- Closes the bottom of a lifting recess in a cart's deck. There are four recesses in each of 20 carts: 80 a year.
- The recess is a pipe of 200 bore, 150 deep, welded under the deck.
- Datum: the pipe's axis, x along the cart. A lifting eye 19 thick stands across the recess at x = 0, from wall to wall. It is welded to the pipe, so the floor carries no lifting load.
- In two of the four recesses, two bulkhead grease nipples come up through the floor: M10 x 1.5, 6 of thread, 12 across flats. They are greased from above and must stay clear of a shackle at the middle of the eye. Their tubes come from the drive wheels, on the -x side; a rib under the floor at x = 0 bars the way to the other side.
- Water and dirt fall in from the deck, on both sides of the eye.

The floor needs a thread for the nipples and a way out for water; strength hardly matters. A disc of 7.94 mild steel gives the nipples' 6 of thread full depth without a nut below.

The disc is 199.8 across, which leaves 0.1 all round in the pipe for the weld. Two drains of 12 lie 54 from the centre, one on each side of the eye, because the eye splits the recess in two.

The two M10 holes are 55 to the -x side of the eye, where the tubes arrive, and 55 to either side of the middle, away from the shackle. The floor must be welded in that way round. All four floors get them. In the two recesses without nipples they stay open as extra drains, so one drawing serves all.

The disc is laser-cut and tapped, and its threads are masked when the frame is painted.

CAD program (build123d, mm):

```python
"""Cup floor."""

from build123d import *

T_WEB = 7.94
ROOT_GAP = 0.1  # of welded seams along curved edges
CUP_D = 215.9
CUP_WALL = 7.938
NIPPLE_AT = 55


def grid(size, centre=(0, 0)):
    """The corners of a rectangle, or the ends of a line."""
    across, up = ((-side / 2, side / 2) if side else (0,) for side in size)
    return [(centre[0] + x, centre[1] + y) for x in across for y in up]


def holes(points, diameter, plane=Plane.XY):
    with BuildSketch(plane) as pattern:
        with Locations(*points):
            Circle(diameter / 2)
    return pattern.sketch


NIPPLE_TAPS = grid((0, 2 * NIPPLE_AT), (-NIPPLE_AT, 0))

with BuildPart() as floor:
    with BuildSketch():
        Circle(CUP_D / 2 - CUP_WALL - ROOT_GAP)
        add(holes(grid((CUP_D / 2, 0)), 12), mode=Mode.SUBTRACT)  # drains
        add(holes(NIPPLE_TAPS, 10), mode=Mode.SUBTRACT)  # for the grease nipples; in the two recesses without nipples they stay open
    extrude(amount=T_WEB / 2, both=True)

result = floor.part
```
